- One of three claw fingers that close round a fruit.
- Datum: its pivot, a 4 mm rivet in a fork 4.7 mm wide; x outward from the claw's axis, y forward.
- Tail: a 4 mm rivet in a second 4.7 mm fork, at (-25.5, 12.5) when open. It moves straight back 18.3 mm, and the finger must turn inward by 37 degrees.
- It carries a soft pad 6.5 mm thick and 28.5 mm wide midway, widening toward the tip by 5.5 degrees a side. The pad's gripping face has a radius of 48 mm about (-14.5, 82.5), from -109 to 37 degrees, and bulges inward by up to 9 mm.
- Loads: 80 N back from the tail rivet; about 40 N from the fruit.
- Sun and rain.
- 150,000 a year.

The tail swings on a 28.4 mm arc while its rivet keeps 25.5 mm from the pivot's line, so the two drift apart by up to 2.9 mm. A slot takes that up: 4.2 mm wide, with 4.3 mm between its end centres. It slants by 45 degrees, so that the rivet also pulls the finger inward against the fruit's outward push. Beside it 2.9 mm of rib remains.

The body is a flat rib 4.4 mm thick, 0.3 mm under the forks. Ahead it joins a curved blade, 3.3 mm thick and about 20 mm wide midway, which lies inside the pad. A keel 3.3 mm thick rises under the pad's bulge and backs it up.

PA6-GF30 moulds all this in two plain halves, since hole and slot lie along the pull. At 150,000 a year, doing without slides matters.

The part in CadQuery (millimetres):

```python
"""Finger."""

from math import cos, radians, sin, tan
import cadquery as cq

RIVET_HOLE = 4.2
KNUCKLE_R, KNUCKLE_Z = 52, 115  # the fingers' pivots
FORK_GAP = 4.7  # of both forks, at their rivets
SPIDER_Z = 106.5
TAIL_R = 26.5
TAIL_Z = 21
FINGER_T, EYE_R = FORK_GAP - 0.3, 5  # EYE_R also round the slot
TAIL = cq.Vector(TAIL_R - KNUCKLE_R, SPIDER_Z + TAIL_Z - KNUCKLE_Z)
SLOT_ANGLE, SLOT_AHEAD, SLOT_BEHIND = 45, 0.8, 3.5  # slanted, so that its rivet draws the knuckle inward against the grip
SLOT_WAY = cq.Vector(-cos(radians(SLOT_ANGLE)), sin(radians(SLOT_ANGLE)))
FINGER_BACK = [(EYE_R, 0), (8, 16), (18.5, 28), (27, 38), (34, 51), (38.3, 65), (40, 76)]
FINGER_THROAT = [(-EYE_R, 0), (-7, 6.5), (-13, 9.5)]  # between tail and pivot
RIB_FROM, RIB_TO = -94, -6  # degrees round the pad's centre
PAD_CENTRE = cq.Vector(-14.5, 82.5)
PAD_R = 48
PAD_FLARE = 5.5
KEEL_T, KEEL_H, KEEL_FROM, KEEL_TO = 3.3, 7, -70, 10  # bears the crown
BLADE_R, BLADE_T, BLADE_W, BLADE_FROM, BLADE_TO = PAD_R + 3.3, 3.3, 20, -104, 28  # inside the pad


def wedge(plane, width, at, draft):
    """A drafted slab across the plane's x: so wide at y = at, and wider toward +y for a positive draft."""
    reach = 60
    near, far = (width / 2 + way * reach * tan(radians(draft)) for way in (-1, 1))
    return (
        cq.Workplane(plane)
        .polyline([(-near, at - reach), (near, at - reach), (far, at + reach), (-far, at + reach)])
        .close()
        .extrude(reach, both=True)
    )


def on_arc(radius, angle):
    return PAD_CENTRE + cq.Vector(radius * cos(radians(angle)), radius * sin(radians(angle)))


def radial(angle):
    """A plane through the pad's centre: x outward at this angle, y across the pad."""
    return cq.Plane(PAD_CENTRE, on_arc(1, angle) - PAD_CENTRE, on_arc(1, angle - 90) - PAD_CENTRE)


def make_blade():
    """The finger's spoon, with a keel under the pad's crown."""
    inner, outer, thin = BLADE_R - BLADE_T / 2, BLADE_R + BLADE_T / 2, BLADE_W * tan(radians(1))
    outward = radial((BLADE_FROM + BLADE_TO) / 2).xDir
    flare = wedge(cq.Plane(PAD_CENTRE, cq.Vector(0, 0, -1), outward), BLADE_W, 0, PAD_FLARE)
    keel_from, keel_to, keel_mid = on_arc(BLADE_R, KEEL_FROM), on_arc(BLADE_R, KEEL_TO), (KEEL_FROM + KEEL_TO) / 2
    keel = (
        cq.Workplane("XY")
        .moveTo(keel_from.x, keel_from.y)
        .threePointArc(on_arc(inner - KEEL_H, keel_mid), keel_to)
        .threePointArc(on_arc(BLADE_R, keel_mid), keel_from)
        .close()
        .extrude(KEEL_T / 2, both=True)
    )
    return (
        cq.Workplane(radial(BLADE_FROM))
        .polyline([
            (inner, 0), (inner + thin, -BLADE_W), (outer - thin, -BLADE_W),
            (outer, 0), (outer - thin, BLADE_W), (inner + thin, BLADE_W),
        ])
        .close()
        .revolve(BLADE_TO - BLADE_FROM, (0, 0, 0), (0, 1, 0))
        .intersect(flare)
        .union(keel)
    )


blade, root, tip = make_blade(), on_arc(BLADE_R, RIB_FROM), on_arc(BLADE_R, RIB_TO)
ahead, behind = TAIL + SLOT_WAY * SLOT_AHEAD, TAIL - SLOT_WAY * SLOT_BEHIND
aside = cq.Vector(-SLOT_WAY.y, SLOT_WAY.x)
flank_end = ahead + aside * EYE_R
nose_end = ahead + aside * 0.5 + SLOT_WAY * (EYE_R - 0.5)
slot_centre = (ahead + behind) * 0.5

holes = (
    cq.Workplane("XY")
    .circle(RIVET_HOLE / 2)
    .moveTo(slot_centre.x, slot_centre.y)
    .slot2D(SLOT_AHEAD + SLOT_BEHIND + RIVET_HOLE, RIVET_HOLE, -SLOT_ANGLE)
    .extrude(FINGER_T, both=True)
)

finger = (
    cq.Workplane("XY")
    # eye, back and rib
    .moveTo(*FINGER_THROAT[0])
    .threePointArc((0, -EYE_R), FINGER_BACK[0])
    .spline(FINGER_BACK, tangents=[(0, 1), (0.1, 1)])
    .lineTo(tip.x, tip.y)
    .threePointArc(on_arc(BLADE_R, (RIB_FROM + RIB_TO) / 2), root)
    # throat, hook, flank and nose, from the eye to the root
    .spline(FINGER_THROAT + [behind - SLOT_WAY * EYE_R], tangents=[(0, 1), aside])
    .tangentArcPoint(behind + aside * EYE_R, relative=False)
    .lineTo(flank_end.x, flank_end.y)
    .tangentArcPoint(nose_end, relative=False)
    .tangentArcPoint(root, relative=False)
    .wire()
    .extrude(FINGER_T / 2, both=True)
    .faces("|Z")
    .edges()
    .fillet(0.6)
    .cut(holes)
    .union(blade)
)

result = finger
```
